On top of the motor's housing we need an enclosure that carries the power receptacle and hides the soldered leads. 12,000 a year, in coolant spray.

Below: a flat band 55 mm wide, with four M3 threads on a 44 mm square. Each lies in a bare spot face, 5.6 mm across and 0.7 mm deep. A 1 mm flat gasket on the band should end at 0.8 mm. The enclosure must be earthed through the housing.

Above: the receptacle points up and is fitted from inside. Its thread is 34.9 mm; its flange is 41.3 mm square, with corners rounded to 4.8 mm, and 2.7 mm thick, with 3.2 mm holes on a 31.75 mm square. The panel may be 3.2 mm thick at most. Barrel and solder cups reach 10 mm below the flange. Four leads, 70 to 85 mm of each, must coil underneath. Plugging in pushes down with about 100 N. The receptacle's top may stand 65 mm above the band.

I die-cast it in A380, as feet, columns and studs then come with the shape. It is 54.5 mm square to suit the band and 38.2 mm high, with 2.5 mm walls and a 3 mm roof. About 23 mm stays free below the solder cups for the leads.

Four corner columns keep the long screws apart from the leads. Each ends in a 5.3 mm foot, 1.5 mm long. Standing in the 0.7 mm spot faces, the feet locate the box, earth it and stop the gasket at 0.8 mm.

Four cast studs, 2.9 mm thick, pass the receptacle's flange and are riveted over it, so the receptacle needs no screw holes through the roof. A recess 1.15 mm deep round the opening takes an O-ring. The heads are only 3.8 x 1.4 mm, as die-cast metal bears little upsetting. At 100 N they press on the flange with about 8 MPa, but I want a push-out test.

The flange sits on a raised seat, 44 mm square with 11.5 mm corners, and the ceiling round it lies 0.5 mm deeper. The flange's corners clear the columns by only 0.15 mm. On a plain ceiling they would ride on the 0.5 mm fillet between column and ceiling, which would hold the flange about 0.13 mm off. The seat ends 1 mm short of the columns, so the fillet lies above the flange. Round the seat the roof is 2.5 mm thick, like the walls.

Draft is 1.5 degrees outside and 1.6 inside.

CAD program (build123d, mm):

```python
"""Connector box, upright: z = 0 is its rim on the gasket, 0.8 above the housing's band, and the feet reach below it."""

import functools
import math
from build123d import *

OUTER_DRAFT = 1.5
PIN_DRAFT = 4
CORD_GROOVE_DEPTH = 1.15
GASKET_SET = 0.8
BOX_W = 54.5
BOX_H = 38.2
BOX_R = 3.5
BOX_EDGE_R = 1
BOX_WALL, BOX_ROOF, ROOM_DRAFT = 2.5, 3, 1.6  # the roof is within the 3.2 that MIL-DTL-5015 allows a panel
BOX_SCREWS = 44
BOX_SINK_D = 6
BOX_SINK = 2.2
COLUMN_D = 5.5
FOOT_D = 5.3
FOOT_SINK = 0.7
STUD_D, STUD_DRAFT, STUD_HEAD_D, STUD_HEAD_H = 2.9, 1, 3.8, 1.4  # a narrow head, as die-cast metal bears little upsetting
POWER_ORING_SEAT = 39.6
FLANGE_SEAT_W, FLANGE_SEAT_R, FLANGE_SEAT_H = 44, 11.5, 0.5  # ends 1 short of the columns, whose fillets then lie above the flange
POWER = dict(thread=34.9, rim=32.8, bore=30.4, flange=41.3, holes=31.75, back=31.75, length=19.05)
SHELL_FLANGE_T = 2.7
SHELL_HOLE = 3.2
HIGH = (Align.CENTER, Align.CENTER, Align.MAX)


def tan(degrees):
    return math.tan(math.radians(degrees))


def turned(point, degrees):
    c, s = math.cos(math.radians(degrees)), math.sin(math.radians(degrees))
    return (point[0] * c - point[1] * s, point[0] * s + point[1] * c, *point[2:])


def around(point, count, start=0):
    return [turned(point, start + 360 * k / count) for k in range(count)]


def square_of(pitch):
    return around((pitch / 2, pitch / 2), 4)


def figure(corners, plane=Plane.XY):
    """A sketch through corners (x, y), or (x, y, radius) where one is rounded."""
    with BuildSketch(plane) as sketch:
        Polygon(*[corner[:2] for corner in corners], align=None)
        for radius in {corner[2] for corner in corners if len(corner) > 2}:
            spots = [Vector(corner[:2]) for corner in corners if corner[2:] == (radius,)]
            fillet([v for v in sketch.vertices() if any((Vector(v) - spot).length < 1e-4 for spot in spots)], radius)
    return sketch.sketch


def half_section(corners):
    """A sketch of (radius, z) corners, to revolve about z."""
    return figure(corners, Plane.XZ)


def boss(d, z_tip, z_root, draft):
    """A drafted round, d across at its tip."""
    with BuildPart() as cone:
        revolve(half_section([(0, z_tip), (d / 2, z_tip), (d / 2 + abs(z_root - z_tip) * tan(draft), z_root), (0, z_root)]), Axis.Z)
    return cone.part


def spots(points, z, way=1):
    return [Location((x, y, z), (0 if way > 0 else 180, 0, 0)) for x, y in points]


BOX_CEILING = BOX_H - BOX_ROOF
SHELL_HOLE_D = POWER["thread"] + 0.3
FOOT_H = GASKET_SET + FOOT_SINK
STUDS = square_of(POWER["holes"])
STUD_END = BOX_CEILING - SHELL_FLANGE_T


def box_room():
    """The inside, with a screw column in each corner and a raised seat for the receptacle's flange."""
    wall, column = BOX_W / 2 - BOX_WALL, (BOX_SCREWS - COLUMN_D) / 2
    corner = [(wall, column, 1.8), (column, column, COLUMN_D / 2), (column, wall, 1.8)]
    with BuildPart() as room:
        extrude(figure([turned(point, 90 * k) for k in range(4) for point in corner]), BOX_CEILING + FLANGE_SEAT_H, dir=(0, 0, 1), taper=ROOM_DRAFT)
        fillet(room.edges().group_by(Axis.Z)[-1], 0.5)
        with BuildSketch(Plane.XY.offset(BOX_CEILING)):
            RectangleRounded(FLANGE_SEAT_W, FLANGE_SEAT_W, FLANGE_SEAT_R)
        extrude(amount=BOX_ROOF, taper=-PIN_DRAFT, mode=Mode.SUBTRACT)
    return room.part


@functools.cache
def box_casting():
    """Each stud carries the metal for its head as a longer, tapered tip."""
    spare = STUD_HEAD_H * (STUD_HEAD_D / STUD_D) ** 2 * 1.03
    with BuildPart() as box:
        with BuildSketch():
            RectangleRounded(BOX_W, BOX_W, BOX_R)
        extrude(amount=BOX_H, taper=OUTER_DRAFT)
        fillet(box.edges().group_by(Axis.Z)[-1], BOX_EDGE_R)
        add(box_room(), mode=Mode.SUBTRACT)
        add(boss(SHELL_HOLE_D, BOX_H, BOX_CEILING, PIN_DRAFT), mode=Mode.SUBTRACT)
        add(boss(POWER_ORING_SEAT, BOX_CEILING + CORD_GROOVE_DEPTH, BOX_CEILING, 5), mode=Mode.SUBTRACT)
        with Locations(square_of(BOX_SCREWS)):
            add(boss(FOOT_D, -FOOT_H, 0, 2))
            add(boss(BOX_SINK_D - 1, BOX_H - BOX_SINK + 0.4, BOX_H, 8), mode=Mode.SUBTRACT)
        with Locations(STUDS):
            add(boss(STUD_D - 2 * spare * tan(STUD_DRAFT), STUD_END - spare, BOX_CEILING, STUD_DRAFT))
    return box.part


def box_blank():
    """The box before its studs are riveted."""
    with BuildPart() as box:
        add(box_casting())
        with Locations(spots(square_of(BOX_SCREWS), BOX_H)):
            CounterBoreHole(SHELL_HOLE / 2, BOX_SINK_D / 2, BOX_SINK)
    return box.part


with BuildPart() as box:
    add(box_blank())
    with Locations(spots(STUDS, STUD_END)):
        Cylinder(STUD_D, BOX_CEILING / 2, align=HIGH, mode=Mode.SUBTRACT)
        Cylinder(STUD_HEAD_D / 2, STUD_HEAD_H, align=HIGH)

result = box.part
```
